In a benchtop flow cytometer, a raised sample tube stands on an arm that swings aside. This part hangs under the deck and carries that arm.

Measure from the pivot axis, x to the front and y to the right. The arm's top face bears on the part 65.65 mm below the deck's underside. The deck is 6.35 mm thick, with 4.5 mm holes at (0, ±7).

- Pivot: shoulder screw 8 x 25 with 11 mm of M6 thread, from below. A spring on it presses the arm up with 31 N.
- Stop pin: 5 x 20 mm at (-13, 0), standing 10 mm out.
- Ball plunger: M6 x 14 at (13, 0), set by a slot in its upper end.

A user pushes with 5 N, 55 mm from the pivot. A wall flange begins 15 mm to the right and the probe's collar 30 mm to the left. Sample and cleaner may splash here. We build 600 a year.

The part has to hold a pivot, a stop pin and a plunger in one flat face, 65.65 mm below the deck. A length of rectangular bar does that with only sawing, milling of the two ends, drilling, reaming and tapping, so I use 38.1 x 25.4 mm aluminium 6061-T6, black anodised. The ends are milled to length because the arm turns on the lower one and the upper one sets it square to the deck; a saw leaves them too rough and uneven for that.

The long side lies along x. Pin and plunger sit 13 mm either side of the pivot, and a 25.4 mm square bar would end at 12.7. Here 3 mm of metal remains outside the plunger's thread.

The user's push puts 5 x 55 / 13 = 21 N on the stop pin. Its hole is 4.98 mm wide and 10.5 mm deep, so the pin is a press fit over half its length.

Above the plunger's 16 mm of thread, a 5 mm hole runs on to the top. A screwdriver reaches the slot through it before the post goes under the deck. Two M4 threads in the top are 10 mm deep; a 14 mm screw uses 7.65 mm of that.

CAD program (OpenSCAD, mm):

```openscad
// Stage post.

$fn = 96;
eps = 0.01;

PITCH = [[2.5, 0.45], [3, 0.5], [4, 0.7], [5, 0.8], [6, 1], [6.35, 0.907], [12, 1]];
DECK_TOP = 175;
DECK_T = 6.35;
DECK_LOW = DECK_TOP - DECK_T;
STAGE_Z = 103;
STOP_R = 13;
PLUNGER_TAP = 16;
POST_W = 38.1;
POST_L = 25.4;
POST_HOLES = [[0, -7], [0, 7]];
POST_TAP = 10;
PIVOT_TAP = 13;
STOP_D = 5;
STOP_DEEP = 10.5;
POST_H = DECK_LOW - STAGE_Z;

module rod(d, z0, z1) {
    translate([0, 0, z0])
        cylinder(d = d, h = z1 - z0);
}

// A blind hole that ends in the drill's point.
module drilled(d, deep) {
    rotate_extrude()
        polygon([[0, eps], [0, -deep - 0.3 * d], [d / 2, -deep], [d / 2, eps]]);
}

module tapped(d, deep) {
    pitch = lookup(d, PITCH);
    rod(d, -deep, eps);
    drilled(d - pitch, deep + 3 * pitch);
}

difference() {
    translate([-POST_W / 2, -POST_L / 2, 0])
        cube([POST_W, POST_L, POST_H]);

    for (c = POST_HOLES)
        translate([c[0], c[1], POST_H])
            tapped(4, POST_TAP);

    rotate([180, 0, 0])
        tapped(6, PIVOT_TAP);

    translate([-STOP_R, 0, 0])
        rotate([180, 0, 0])
            drilled(STOP_D - 0.02, STOP_DEEP);

    // for the ball plunger and its driver
    translate([STOP_R, 0, 0]) {
        rod(6, -eps, PLUNGER_TAP);
        rod(5, -eps, POST_H + eps);
    }
}
```
